- Carries an 85 g stabilised camera under a drone's nose, floating on four soft dampers. Origin on the camera's pan axis, y toward the tail, in mm.
- Dampers: necks 4.2 across, grooved for 1.5 sheet, at (±14, −21.5) and (±14, 17.5).
- Camera unit: screwed on from below by two M2 screws at (±14.6, 0); nothing can hold a nut from above once it is in place.
- Camera leads come down through the middle, on the pan axis.
- Two fixed posts, 4 across with 9 mm washers 2 below the plate, at (±5, 17.5), must catch the plate if a damper tears, and not touch it otherwise.
- Room: side walls at x ±23.3, rear wall at y 29, ceiling 7.5 above the plate's underside.
- Seen from the front; outdoors. 50,000 a year.

The dampers' grooves ask for 1.5 mm sheet, and a flat part with nine round holes is work for a compound die. I use 5052-H32: it is light, bends without cracking at an inside radius of one thickness, and anodises black.

The plate is 42 mm wide, which keeps it 2.3 mm from the wall on each side. Its front edge is bent up into an apron 6.5 mm high. That stiffens the edge and hides the dampers from the front, and stays 1 mm below the ceiling.

Self-clinching M2 nuts are pressed into 4.22 mm holes after anodising, so the camera unit goes on from below with a screwdriver alone. The posts pass through 7 mm holes. These leave about 1.5 mm all round for movement, yet are smaller than the 9 mm washers. A 12 mm window in the middle passes the leads.

The model, in CadQuery:

```python
"""Gimbal plate.

The camera's pan axis is at x = 0, y = -92.5 here, and z = 0 is the plate's underside.
The heights in CATCH and HOUSING count from the drone's feet, 51.5 below that.
"""

import cadquery as cq

DAMPERS = [(14, -114), (14, -75)]
CATCH = dict(at=(5, -75), hole=7, z=49.5, washer=(9, 0.5))  # two posts that catch the gimbal's plate if a damper tears
YAW_Y = -92.5
PLATE_T = 1.5
PLATE_X = 21
PLATE_Y = (-118.5, -69)
PLATE_WINDOW = 12
APRON_H = 6.5
DAMPER_HOLE = 4.2
NUT_HOLE = 4.22  # for a self-clinching nut S-M2-2
HOUSING = dict(x=18, y=10.8, z=38.3, foot=35, panel=45, screw=14.6)


def pairs(points):
    """Each point and its twin on the left."""
    return [(side * x, y) for x, y in points for side in (1, -1)]


HOUSING_SCREWS = pairs([(HOUSING["screw"], YAW_Y)])

plate = (
    cq.Workplane("YZ")
    .moveTo(PLATE_Y[1], 0)
    .lineTo(PLATE_Y[0], 0)
    .tangentArcPoint((PLATE_Y[0] - 2 * PLATE_T, 2 * PLATE_T), relative=False)  # the bend
    .lineTo(PLATE_Y[0] - 2 * PLATE_T, APRON_H)  # the apron
    .lineTo(PLATE_Y[0] - PLATE_T, APRON_H)
    .lineTo(PLATE_Y[0] - PLATE_T, 2 * PLATE_T)
    .tangentArcPoint((PLATE_Y[0], PLATE_T), relative=False)
    .lineTo(PLATE_Y[1], PLATE_T)
    .close()
    .extrude(PLATE_X, both=True)
    .edges("|Z and >Y")
    .fillet(4)
    .edges("|Y and >Z")
    .fillet(1)
)

plate = (
    plate.copyWorkplane(cq.Workplane("XY", origin=(0, 0, PLATE_T)))
    .pushPoints(pairs(DAMPERS))
    .hole(DAMPER_HOLE)
    .pushPoints(HOUSING_SCREWS)
    .hole(NUT_HOLE)
    .pushPoints([(0, YAW_Y)])
    .hole(PLATE_WINDOW)
    .pushPoints(pairs([CATCH["at"]]))
    .hole(CATCH["hole"])
)

result = plate
```
